Inside a sealed submarine housing, an equipment tray is bolted at its rear and needs holding at its free front end in a drawn tube of 142 mm bore, without rattling, yet so that the tube still slides over it. The tray's nose is 92 mm wide and 4 mm thick, its top lies 11 mm below the tube's axis, and it has M3 threads 40 mm to each side, 6 mm behind its front edge; its side walls begin 26 mm behind that edge. Allow 40 N for a drop, leave the middle open for a bundle of sensor leads, and let leaked water run forward before it stands 8 mm deep. Ten a year, in dry air.

A ring in the bore carries the tray all round and leaves the middle open. It is 141.2 mm outside, 0.4 mm clear all round, with a 120 mm opening for the leads. A groove in its rim holds an O-ring of 3.5 mm cord in 2.8 mm of room. That takes up the play and still slides.

A bar 8 mm high crosses the ring on top of the tray, and the tray is screwed up against it. The bar runs 12 mm forward of the ring, to the tray's front edge, so the M3 screws stay clear of the rim. Near each end of the bar a strut rises to the ring's upper part. At 40 N the stresses are negligible.

An 11 mm round notch at the bottom of the opening lets water through once it stands 5.5 mm deep, and leaves 2.7 mm under the groove. Ring, bar and struts would need several set-ups to mill, so I print them in one piece from PA12 powder.

The part in build123d (millimetres):

```python
"""Tray support. Its O-ring takes up the play in the tube's bore.

Drawn about the tube's axis: y is up, and z runs to the rear from the ring's front face. The tray's front edge is at z = -12.
"""

from build123d import *

GROOVE_W = 4.8
GROOVE_DEPTH = 2.8
TUBE_BORE = 71
TRAY_FROM = 820
TRAY_T = 4
TRAY_Z = -15
TRAY_NOSE = (846, 92)
SUPPORT_X, SUPPORT_T, SUPPORT_BORE, SUPPORT_PLAY, SUPPORT_BAR, SUPPORT_SCREWS = 832, 10, 60, 0.4, 8, ((826, -40), (826, 40))
CLEAR = {3: 3.4, 4: 4.5, 5: 5.5}
UP = (0, 0, 1)


def outline(points, radius=0):
    with BuildSketch() as sketch:
        with BuildLine():
            Polyline(*points, close=True)
        make_face()
        if radius:
            fillet(sketch.vertices(), radius)
    return sketch.sketch


def half_section(points):
    """The (radius, z) outline of a round piece."""
    return Plane.XZ * outline(points)


def rod(at, along, d, length):
    return Solid.make_cylinder(d / 2, length, Plane(at, z_dir=along))


r, root, land = TUBE_BORE - SUPPORT_PLAY, TUBE_BORE - GROOVE_DEPTH, (SUPPORT_T - GROOVE_W) / 2
side, top = [(SUPPORT_BORE, 0), (r - 0.6, 0), (r, 1), (r, land), (root, land)], TRAY_Z + TRAY_T
with BuildPart() as support:
    revolve(half_section(side + [(a, SUPPORT_T - z) for a, z in side[::-1]]), Axis.Z)
    with Locations((0, top, SUPPORT_T)):  # the tray is screwed under this bar
        Box(2 * SUPPORT_BORE + 2, SUPPORT_BAR, SUPPORT_T, align=(Align.CENTER, Align.MIN, Align.MAX))
        Box(TRAY_NOSE[1], SUPPORT_BAR, SUPPORT_X + SUPPORT_T - TRAY_FROM, align=(Align.CENTER, Align.MIN, Align.MAX))
    for way in (-1, 1):  # a strut from each end of the bar to the rim
        with Locations((way * (TRAY_NOSE[1] / 2 - 2), top, 0)):
            Box(6, SUPPORT_BORE - 4, SUPPORT_T, align=(Align.CENTER, Align.MIN, Align.MIN))
    add([rod((y, top, x - SUPPORT_X), (0, 1, 0), CLEAR[3], SUPPORT_BAR) for x, y in SUPPORT_SCREWS], mode=Mode.SUBTRACT)
    add(rod((0, -SUPPORT_BORE, 0), UP, 11, SUPPORT_T), mode=Mode.SUBTRACT)  # lets leaked water run forward

result = support.part
```
